A miniature carriage travels to its buyer on a short dummy length of rail. The fitter butts this against a steel rail and pushes the carriage across by hand. The steel rail is 12 mm wide and 8 mm high. Measured from its top and middle plane, the carriage's 2.381 mm balls run 2.5 mm down and 6.25 mm out on each side. A 0.4 mm wire, 4.75 mm out at the same height, lies along each row and must not be touched. The carriage is 45.6 mm long over its rubber end lips, which are 0.08 mm tight on the steel rail's top and sides; they should grip well enough to stop the piece sliding out in the bag. It carries no other load. The need is 200,000 a year, at the lowest cost.

ABS is cheap, stiff enough and moulds cleanly. The piece copies the steel rail's 12 x 8 mm section and is 49 mm long, so it shows 1.7 mm beyond each lip.

The grooves have a 1.3 mm radius, 0.11 mm clear of the balls, so the lips alone hold the piece. The push force is to be tested. A slot 1 mm high at the bottom of each groove clears the wire by 0.15 mm. The groove ends flare to 1.7 mm radius, to slip past the balls.

The mould parts along the middle plane, and each half forms one groove. A slide cores a pocket from the foot, because a solid bar would sink and cool slowly. The pocket is 7.4 mm wide, but narrows to 5.7 mm where the slots pass. At full width, only about 0.75 mm would remain beside them; the step leaves about 1.6 mm. The thinnest wall, about 1 mm, runs aslant from each slot's edge to the corner of the step.

The model, in CadQuery:

```python
"""Dummy rail, drawn upside down: x runs along it, its top lies on z = 5 and its foot on z = 13."""

import math

import cadquery as cq

RAIL_W, RAIL_H, RAIL_FOOT = 12, 8, 13
RAIL_TOP = RAIL_FOOT - RAIL_H
BALL_Y, BALL_Z = 6.25, 7.5
DRAFT, FLOOR_R = 0.5, 0.4
DUMMY_L, DUMMY_CHAMFER = 49, 0.5
GROOVE_R, GROOVE_MOUTH, SLOT_W, SLOT_Y = 1.3, 1.7, 1, 4.4
POCKET_L, POCKET_W, POCKET_R, POCKET_STEP = 45, 7.4, 1.4, 4.6
WELL_W, WELL_R, WELL_DEPTH = 5.7, 0.6, 6.5
SIDES = (1, -1)
RACES = [(side * BALL_Y, BALL_Z) for side in SIDES]


def dummy_pocket():
    """It steps inward where the grooves pass, which keeps the walls even."""
    mouth = cq.Plane(origin=(0, 0, RAIL_FOOT), xDir=(1, 0, 0), normal=(0, 0, -1))
    pocket = cq.Workplane("XY")
    for width, radius, depth in ((POCKET_W, POCKET_R, POCKET_STEP), (WELL_W, WELL_R, WELL_DEPTH)):
        outline = cq.Sketch().rect(POCKET_L, width).vertices().fillet(radius)
        step = (
            cq.Workplane(mouth)
            .placeSketch(outline)
            .extrude(depth, taper=DRAFT)
            .faces("<Z")
            .edges()
            .fillet(FLOOR_R)
        )
        pocket = pocket.union(step)
    return pocket


# One half, drafted from the middle plane outward, then mirrored
inset = RAIL_W / 2 * math.tan(math.radians(DRAFT))
plan = (
    cq.Workplane("XY")
    .polyline(
        [
            (-DUMMY_L / 2, 0),
            (DUMMY_L / 2, 0),
            (DUMMY_L / 2 - inset, RAIL_W / 2),
            (-DUMMY_L / 2 + inset, RAIL_W / 2),
        ]
    )
    .close()
    .extrude(2 * RAIL_FOOT)
)
profile = (
    cq.Workplane("YZ")
    .polyline(
        [
            (0, RAIL_TOP),
            (RAIL_W / 2, RAIL_TOP + inset),
            (RAIL_W / 2, RAIL_FOOT - inset),
            (0, RAIL_FOOT),
        ]
    )
    .close()
    .extrude(DUMMY_L, both=True)
)
half = plan.intersect(profile).edges("not <Y").chamfer(DUMMY_CHAMFER)
dummy = half.mirror("XZ", union=True)

# Ball grooves, each with a slot for the wire
grooves = (
    cq.Workplane("YZ", origin=(-DUMMY_L, 0, 0))
    .pushPoints(RACES)
    .circle(GROOVE_R)
    .extrude(2 * DUMMY_L)
    .pushPoints(RACES)
    .rect(2 * (BALL_Y - SLOT_Y), SLOT_W)
    .extrude(2 * DUMMY_L)
)
dummy = dummy.cut(grooves)
for end in SIDES:
    for y, z in RACES:
        mouth = cq.Solid.makeCone(
            GROOVE_MOUTH, 0, GROOVE_MOUTH, cq.Vector(end * DUMMY_L / 2, y, z), cq.Vector(-end, 0, 0)
        )
        dummy = dummy.cut(cq.Workplane(obj=mouth))

result = dummy.cut(dummy_pocket())
```
